Four cords hang a small weight under a foil balloon. Each needs an anchor on the film, which is 0.02 mm thick and mustn't be pierced or creased.

Datum: the anchor's spot on the balloon, 45° below its equator, just beside a welded seam that runs straight down. The surface curves at about 310 mm radius.
- Cord: 1.2 mm string, looped through the anchor and knotted.
- Pull: 0.15 N at worst, when two cords carry everything. It acts in the upright plane along the seam, mostly down the film and about 21° away from it.
- The seam stands up by 0.1 mm; the anchor's base has to lie to one side of it.
- Two strips of clear tape go over the base and run on along the film: one over its upper half, 38 mm across the seam's direction and 18 mm along it, and one over its lower half, 22 × 15 mm.

Mass comes off the payload: 0.3 g each at most. The balloon is replaced now and then, and its anchors with it. That makes 40 a year, plus spares.

A thin base spreads the pull over the film, and an upright ear takes the cord. The ear stands in the plane of the pull, so the cord loads it edgewise and doesn't fold it over.

PET sheet of 0.2 mm is stiff enough for that and still follows the balloon. A laser cuts the blank and the ear is folded up over a hot form, with 0.8 mm inside radius. No die is needed for 40.

The foot is 20 × 16 mm, about 320 mm² of adhesive, and lies wholly on one side of the fold, clear of the seam. Its far corners are rounded by 2 mm so that they don't start to peel.

The area doesn't settle the hold, because the cord pulls at the foot's edge and 8.5 mm above the film, and so peels the upper end of the fold. Down the film it pulls with 0.14 N: 6 × 0.14 × 8.5 / 20² is 0.018 N/mm at that end. The 0.05 N away from the film adds 0.003, which makes about 0.02 N/mm. Ordinary clear tape stands about 0.2 N/mm in a short pull, but adhesive creeps under a weight that always hangs. The upper strip of tape, which runs 8 mm past the foot's end, keeps that end down and mustn't be left out.

The ear is a 25 mm disc, cut off where its chord equals the foot's 20 mm width. A 4 mm hole passes the cord easily, 8.5 mm above the film. The whole tab weighs about 0.2 g.

The part in CadQuery (millimetres):

```python
"""Cord tab. The foot lies on z = 0 and runs to +y from the bend; the ear stands in the seam's plane."""

import math
import cadquery as cq

TAB_FOOT, TAB_T, TAB_BEND, TAB_CORNER = 16, 0.2, 0.8, 2
TAB_EAR_D, TAB_HOLE, TAB_HOLE_Z = 25, 4, 8.5
TAB_L = 2 * math.sqrt((TAB_EAR_D / 2) ** 2 - (TAB_HOLE_Z - TAB_BEND - TAB_T) ** 2)  # the ear's chord at the bend

bend = TAB_BEND + TAB_T
c45 = math.sqrt(0.5)

foot = (
    cq.Workplane("XY")
    .box(TAB_L, TAB_FOOT, TAB_T, centered=(True, False, False))
    .edges("|Z and >Y")
    .fillet(TAB_CORNER)
)

elbow = (
    cq.Workplane("YZ")
    .moveTo(0, 0)
    .threePointArc((-bend * c45, bend - bend * c45), (-bend, bend))
    .lineTo(-TAB_BEND, bend)
    .threePointArc((-TAB_BEND * c45, bend - TAB_BEND * c45), (0, TAB_T))
    .close()
    .extrude(TAB_L / 2, both=True)
)

ear = (
    cq.Workplane("XZ")
    .workplane(offset=TAB_BEND)
    .moveTo(-TAB_L / 2, bend)
    .threePointArc((0, TAB_HOLE_Z + TAB_EAR_D / 2), (TAB_L / 2, bend))
    .close()
    .moveTo(0, TAB_HOLE_Z)
    .circle(TAB_HOLE / 2)
    .extrude(TAB_T)
)

result = foot.union(elbow).union(ear)
```
